The bed of a cutting table lies on cross tubes of 60 x 60 x 4 steel, 1,690 long, and this part holds up one end of such a tube over a steel side girder. The tube's underside is 56 above the girder's flat top, and its end stands over that flat. Deck panels rest on the tube, 116 above the girder, and reach out past its end. A carriage runs by 41 outboard of the tube's end. Someone leaning on the bed puts 500 N on a tube, anywhere along it. The frame is welded and painted as a whole, and 1,440 of these are needed a year.

With 1,440 a year and a welded frame, I want a piece that needs only a saw. A length of flat bar, 60 x 20 in S235, stands upright on the girder, and the tube's end butts against its face. It is as wide as the tube, so the side welds run straight down.

It is cut 112 high, 4 mm below the tube's top, which leaves room for the upper weld under the deck panels. The 20 mm thickness keeps it 21 mm away from the passing carriage.

The worst bending comes if the welds hold the tube's ends quite rigid and the load stands a third of the way along: 500 x 1,690 x 4 / 27 = 125 N m. On a section of 60 x 20² / 6 = 4,000 mm³ that is 31 MPa, far below yield. No holes and no machining are needed.

The model, in CadQuery:

```python
"""Stool."""

import cadquery as cq

FELT_TOP = 830
FELT_T = 4
DECK_TOP = FELT_TOP - FELT_T
BRACKET_Y = 865
GIRDER = 120
GIRDER_Z = 560
GIRDER_TOP = GIRDER_Z + GIRDER
SKIN_TOP = 4
CORE_T = 23
SKIN_UNDER = 3
DECK_Z = DECK_TOP - SKIN_TOP - CORE_T - SKIN_UNDER
BEARER = 60
BEARER_END = 845
STOOL_T = BRACKET_Y - BEARER_END
STOOL_TOP = DECK_Z - 4

bar = cq.Workplane("XY").box(
    BEARER, STOOL_T, STOOL_TOP - GIRDER_TOP, centered=(True, True, False)
)

result = bar
```
